A drone's arm folds 113° sideways, and this is the moving half of its joint. Origin: on the arm's axis, abreast of the pivot; x outboard, z up.

The pivot is a vertical 6 mm shoulder screw at y = 29, between fixed faces at z = ±20. The fixed ears reach x = 10, and the fixed half's end wall stands at x = −3. Its half-shell tongue, bored 39.04, fills the side y < −3 out to x = 52.

A lock collar slides in from outboard over 39 mm diameter. It screws onto a 48 × 4 mm thread, six turns from x = 26, and seats on a 6° cone, 50.6 mm at x = 12 and 11 long. Tongue and moving half share thread and cone.

The arm is an aluminium tube, 35 × 1.5, from x = 0; an 8.6 mm wire loom runs through it, and on some arms a 6 mm hose beside the loom. Thrust brings 65 N·m at the pivot and 150 N. Outdoors, in spray; 12,000 a year.

Half a thread, half a cone, a tube seat and a pivot lug in one piece call for moulding, and 12,000 a year pays for the tool. PA6-GF30 gives the stiffness.

The sleeve is 39 mm outside and runs to x = 70, 18 mm beyond the tongue, for a long grip on the tube. Its seat starts at 35.1 mm, a 0.05 mm glue gap, and opens by 0.3° so that the core draws. A 2 mm lip with a 32 mm bore stops the tube.

Two 4 mm rivets at x = 32 back up the glue and fix the tube's angle. Their heads sit in pockets, below the thread's root, so the collar passes over them. Their tails stand about 3 mm into the tube's 32 mm bore and leave a 26 mm circle; loom and hose side by side take 14.6 mm.

Thread and cone cover only the side away from the tongue and start at x = 13, clear of the ears. A groove cores the thick cone. The lug is 12 mm across and 40 mm high, ribbed to the sleeve, and its 6 mm hole is reamed after moulding.

CAD program (CadQuery, mm):

```python
"""Outer hinge."""

import math
import cadquery as cq

DRAFT = 1
GLUE_GAP = 0.05
LEAD_IN = 0.8
THREAD_START = 45
THREAD_CREST = 1
TUBE_D = 35
PIVOT_Y = 29
PIVOT_HOLE = 6
RIVET_HOLE = 4.1
BULKHEAD_BORE = 32
EAR_END = 10
SLEEVE_D = 39
SLEEVE_X = -2
SLEEVE_END = 70
SLEEVE_STOP = 2
SLEEVE_DRAFT = 0.3
SLEEVE_RIVET_X, SLEEVE_RIVET_R, SLEEVE_RIVET_LEAN, SLEEVE_RIVET_POCKET = 32, 20.5, 20, 10  # two rivets, sunk under the thread, clock the tube
LUG_D, LUG_H, LUG_RIB = 12, 40, 4.5  # the pivot's locknut draws the ears onto the lug
LOCK_D = 48
LOCK_PITCH = 4
LOCK_DEPTH = 1.2
LOCK_X = 12
LOCK_START = 14
LOCK_TURNS = 6
LOCK_END = 52
CONE_D, CONE_L, CONE_ANGLE = 50.6, 11, 6  # the collar seats on this cone, clear of the ears, and wedges the sleeve into the tongue
CONE_TIP_D = CONE_D - 2 * CONE_L * math.tan(math.radians(CONE_ANGLE))
CONE_GROOVE = (16.5, 19)  # it cores the thick half of the cone
TONGUE_X = -14
TONGUE_Y = -3
X = cq.Vector(1, 0, 0)
Z = cq.Vector(0, 0, 1)


def tan(degrees):
    return math.tan(math.radians(degrees))


def boss(at, way, d, length, draft=0):
    """A round pad from a point along a direction; it narrows by its draft."""
    at = cq.Vector(at)
    if draft:
        pad = cq.Solid.makeCone(d / 2, d / 2 - length * tan(draft), length, at, way)
    else:
        pad = cq.Solid.makeCylinder(d / 2, length, at, way)
    return cq.Workplane(obj=pad)


def helix(crest, rise, land, pitch, start, turns):
    """A right-hand ridge or groove about z, with flanks of 30 degrees; its foot lies rise beyond its crest."""
    foot = land / 2 + abs(rise) * tan(30)
    turn = (
        cq.Workplane("XZ")
        .polyline([(crest, -land / 2), (crest + rise, -foot), (crest + rise, foot), (crest, land / 2)])
        .close()
        .sweep(cq.Workplane(obj=cq.Wire.makeHelix(pitch, pitch, crest)), isFrenet=True)
        .rotate((0, 0, 0), (0, 0, 1), THREAD_START)
    )
    return (
        cq.Workplane("XY")
        .pushPoints([(0, 0, start + k * pitch) for k in range(turns)])
        .eachpoint(lambda loc: turn.val().moved(loc))
    )


def lock_thread():
    """The cone and the threaded barrel that the two halves of the hinge share, along x."""
    r, cone, root, length = LOCK_D / 2 - LOCK_DEPTH, CONE_D / 2, TONGUE_X - LOCK_X, LOCK_END - LOCK_X
    return (
        cq.Workplane("XZ")
        .polyline([(0, root), (r, root), (r, r - cone), (cone, 0), (CONE_TIP_D / 2, CONE_L), (r, CONE_L + 1), (r, length - 0.5), (r - 0.5, length), (0, length)])
        .close()
        .revolve(360, (0, 0, 0), (0, 1, 0))
        .union(helix(LOCK_D / 2, -LOCK_DEPTH - 0.4, THREAD_CREST, LOCK_PITCH, LOCK_START, LOCK_TURNS))
        .rotate((0, 0, 0), (0, 1, 0), 90)
        .translate((LOCK_X, 0, 0))
    )


floor = SLEEVE_X + SLEEVE_STOP

# the threaded half, above the tongue and clear of the ears
half = (
    cq.Workplane("XZ", origin=(0, TONGUE_Y, 0))
    .polyline([(EAR_END + 3 + abs(z) * tan(DRAFT), z) for z in (-LOCK_D, 0, LOCK_D)] + [(SLEEVE_END, LOCK_D), (SLEEVE_END, -LOCK_D)])
    .close()
    .extrude(-(LOCK_D - TONGUE_Y))
)
near, far = CONE_GROOVE
groove = (
    cq.Workplane("XY")
    .polyline([(near, CONE_D / 2), (near + 0.4, SLEEVE_D / 2 + 1), (far - 0.4, SLEEVE_D / 2 + 1), (far, CONE_D / 2)])
    .close()
    .revolve(360, (0, 0, 0), (1, 0, 0))
)
hinge = lock_thread().intersect(half).cut(groove)

# the sleeve
hinge = hinge.union(boss((SLEEVE_X, 0, 0), X, SLEEVE_D, SLEEVE_END - SLEEVE_X).edges(">X").chamfer(0.6))

# the lug and its ribs
web = (
    cq.Workplane("XY")
    .polyline([(SLEEVE_X + 0.5, 8), (SLEEVE_X + 0.5 + LUG_RIB, 8), (SLEEVE_X + 0.5 + LUG_RIB, PIVOT_Y), (SLEEVE_X + 0.5, PIVOT_Y)])
    .close()
    .extrude(LUG_H / 2 - 1.5, both=True, taper=DRAFT)
)
rib = (
    cq.Workplane("XY")
    .polyline([(0, 18), (EAR_END - 1, 18), (EAR_END - 1, 22), (5, PIVOT_Y), (0, PIVOT_Y)])
    .close()
    .extrude(LUG_RIB / 2, both=True)
)
hinge = hinge.union(web).union(rib)
for way, tip in ((Z, ">Z"), (-Z, "<Z")):
    hinge = hinge.union(boss((0, PIVOT_Y, 0), way, LUG_D, LUG_H / 2, DRAFT).edges(tip).chamfer(LEAD_IN))
hinge = hinge.cut(boss((0, PIVOT_Y, -LUG_H / 2), Z, PIVOT_HOLE, LUG_H))

# the rivets: each pocket is drawn along z, its floor square to the rivet
lean = math.radians(SLEEVE_RIVET_LEAN)
for way in (Z, -Z):
    out = cq.Vector(0, math.sin(lean), way.z * math.cos(lean))
    seat = cq.Vector(SLEEVE_RIVET_X, 0, 0) + out * SLEEVE_RIVET_R
    above = cq.Workplane(cq.Plane(seat, X, out)).rect(LOCK_D, LOCK_D).extrude(LOCK_D)
    pocket = boss(seat - way * 3, way, SLEEVE_RIVET_POCKET, 12, -DRAFT).intersect(above)
    hinge = hinge.cut(pocket).cut(boss((SLEEVE_RIVET_X, 0, 0), out, RIVET_HOLE, LOCK_D / 2))

# the tube's socket and the bore through its stop
hinge = hinge.cut(boss((floor, 0, 0), X, TUBE_D + 2 * GLUE_GAP, SLEEVE_END - floor, -SLEEVE_DRAFT))
hinge = hinge.cut(boss((SLEEVE_X, 0, 0), X, BULKHEAD_BORE, SLEEVE_STOP))

result = hinge
```
